Prosthetic fingers are closed by small linear actuators whose screws cannot be driven back. When a finger is knocked from behind it must be able to fold without loading the screw. This part connects the actuator's rod to the finger.

- Rod: M3 stud, 3.5 mm long; the finger's pin lies 12.5 mm from the rod's shoulder while pulling.
- Finger: a 2 mm pin across a fork with a 6 mm slot; the part lies inside the slot.
- The pin must be free to move 4 mm toward the rod.
- A coil spring, 5.8 mm outside and of 0.6 mm wire, surrounds the part and pushes the pin back through a sliding collar of 4.5 mm bore.
- Pull: 70 N steady, 150 N briefly.
- Beyond the pin a coupling bar passes close by, so little may stand out there.
- Greased, but not sealed.
- 400 a year.

The pin has to pull at one end of its travel and slide free toward the other, so the part is a round rod end with a slot instead of an eye. It is turned from phosphor bronze, which runs well on a hardened pin, and the slot is milled across.

The body is 4.45 mm in diameter, a sliding fit in the collar. A flange of 5.8 mm at the rod's end carries the spring and still enters the 6 mm fork. The slot is 2.1 mm wide and gives the pin its 4 mm.

Beside the slot 6.6 mm² of bronze are left, so 150 N make 23 MPa. The nose ends 2.6 mm beyond the pin, with 1.6 mm of material in front of the slot, and its edge is rounded to keep clear of the bar. The M3 thread is 4.4 mm deep, enough for the whole stud, and its drilled core stops over 1 mm short of the slot.

The model, in build123d:

```python
"""Slotted rod end. z = 0 is the crank pin, while the rod pulls."""

from build123d import *

RUN = 2.04
PITCH = {1.6: 0.35, 2: 0.4, 2.5: 0.45, 3: 0.5}
ROD_THREAD = (3, 5.3, 4.4)
FOLD, FOLD_WIDE, LINK_D, LINK_LONG, LINK_NOSE, LINK_ROUND, LINK_FLANGE = 4, 2.1, 4.45, 12.5, 2.6, 1, 0.8
COLLAR_D = 5.8


def outline(*corners):
    """A face through corners (u, v); (u, v, r) is rounded."""
    if sum(a[0] * b[1] - a[1] * b[0] for a, b in zip(corners, corners[1:] + corners[:1])) < 0:
        corners = corners[::-1]
    face = Face(Wire.make_polygon([c[:2] for c in corners]))
    for u, v, radius in (c for c in corners if len(c) == 3):
        face = face.fillet_2d(radius, [face.vertices().sort_by_distance((u, v, 0))[0]])
    return face


def drilled(places, d, deep, tap=None):
    """Blind holes down the z of each place, ending in the drill's point; a tapped one is d wide for that depth, and its core goes on."""
    core = d - PITCH[d] if tap else d
    side = [(0, 0), (d / 2, 0), *([(d / 2, -tap), (core / 2, -tap)] if tap else []), (core / 2, -deep), (0, -deep - 0.3 * core)]
    hole = Solid.revolve(Plane.XZ * outline(*side), 360, Axis.Z)
    add([place * hole for place in places], mode=Mode.SUBTRACT)


def turned(*side):
    """A solid of revolution about z through (radius, z) corners."""
    return Solid.revolve(Plane.XZ * outline(*side), 360, Axis.Z)


FOLD_ENDS = ((RUN - FOLD_WIDE) / 2, (FOLD_WIDE - RUN) / 2 - FOLD)  # centres of the slot's ends

r, flange = LINK_D / 2, LINK_FLANGE - LINK_LONG
with BuildPart() as end:
    add(turned((0, -LINK_LONG), (COLLAR_D / 2, -LINK_LONG), (COLLAR_D / 2, flange), (r, flange), (r, LINK_NOSE, LINK_ROUND), (0, LINK_NOSE)))
    with BuildSketch(Plane.YZ):
        SlotCenterPoint((0, -FOLD / 2), (0, FOLD_ENDS[0]), FOLD_WIDE)
    extrude(amount=r + 1, both=True, mode=Mode.SUBTRACT)
    drilled([Pos(0, 0, -LINK_LONG) * Rot(180, 0, 0)], *ROD_THREAD)

result = end.part
```
